- The sole of a toy's long middle foot, which steps down flat on smooth floors, pushes back and lifts again, 170 times a minute.
- Datum: the floor under the standing foot and the foot's middle, in mm.
- It sits in a nylon fork: the slot is 3.16 wide at the floor and narrows to 3.03 at its roof, 6.2 up. The fork is 21 long, and the slot is open at both ends.
- The fork's cheeks end 2.2 above the floor.
- Two 1.5 steel pins cross the slot 6.3 before and behind the middle, 4.3 up.
- Load: 1 N in walking, 55 N when somebody leans on the toy.
- It must grip wood, tile and laminate.
- Two per toy, so 200,000 a year.

Grip on smooth floors asks for a soft material, and TPE can be injection moulded at a thermoplastic's pace.

The tread is 3.0 mm wide, so it slips into the slot even at its narrow end. It is 6.2 mm high and reaches the slot's roof. When somebody leans on the toy, the load goes from floor to roof through the rubber, and the pins only keep the tread in. Their two holes are 1.5 mm wide.

The underside is flat over 12.6 mm, because the foot lands level. Both ends are round with a 5.5 mm radius, which makes 23.6 mm overall and lets the foot ride up on small edges.

Ribs 1.1 mm wide and 0.5 mm high cross the sole, 1.8 mm apart on the flat and 20° apart round the ends. On the flat they lie below the cheeks, which end 2.2 mm up.

CAD program (CadQuery, mm):

```python
"""Middle tread."""

import math
import cadquery as cq

SIDES = (1, -1)  # the foot's two ends, along x
TREAD_W = 3
MIDDLE_FOOT = 6.3
TREAD_R, TREAD_H, RIB_PITCH, RIB = 5.5, 6.2, 20, (1.1, 0.5)  # ribs: degrees apart; width, height
FOOT_PIN_D = 1.5
FOOT_PIN_Z = 4.3


def tread(half):
    """A ribbed sole that stands on y = 0, with round ends whose centres lie at -half and half."""
    width, height = RIB
    flat_ribs = round(2 * half / math.radians(RIB_PITCH) / TREAD_R)
    sole_h = 2 * (TREAD_R - height)
    sole = cq.Workplane("XY").pushPoints([(0, TREAD_R)]).slot2D(2 * half + sole_h, sole_h).extrude(TREAD_W)

    rib = (
        cq.Workplane("XY")
        .box(width, 2 * height, TREAD_W, centered=(True, False, False))
        .edges("|Z")
        .fillet(0.2)
        .translate((0, -TREAD_R, 0))
    )
    ribs = [(half * (2 * k / flat_ribs - 1), 0) for k in range(flat_ribs + 1)]
    ribs += [(side * half, side * turn) for side in SIDES for turn in range(RIB_PITCH, 90, RIB_PITCH)]
    for x, turn in ribs:
        sole = sole.union(rib.rotate((0, 0, 0), (0, 0, 1), turn).translate((x, TREAD_R, 0)))

    return (
        sole.intersect(
            cq.Workplane("XY").rect(4 * TREAD_R + 2 * half, 2 * TREAD_H).extrude(TREAD_W)
        )
        .pushPoints([(-half, FOOT_PIN_Z), (half, FOOT_PIN_Z)])
        .circle(FOOT_PIN_D / 2)
        .cutThruAll()
    )


result = tread(MIDDLE_FOOT)
```
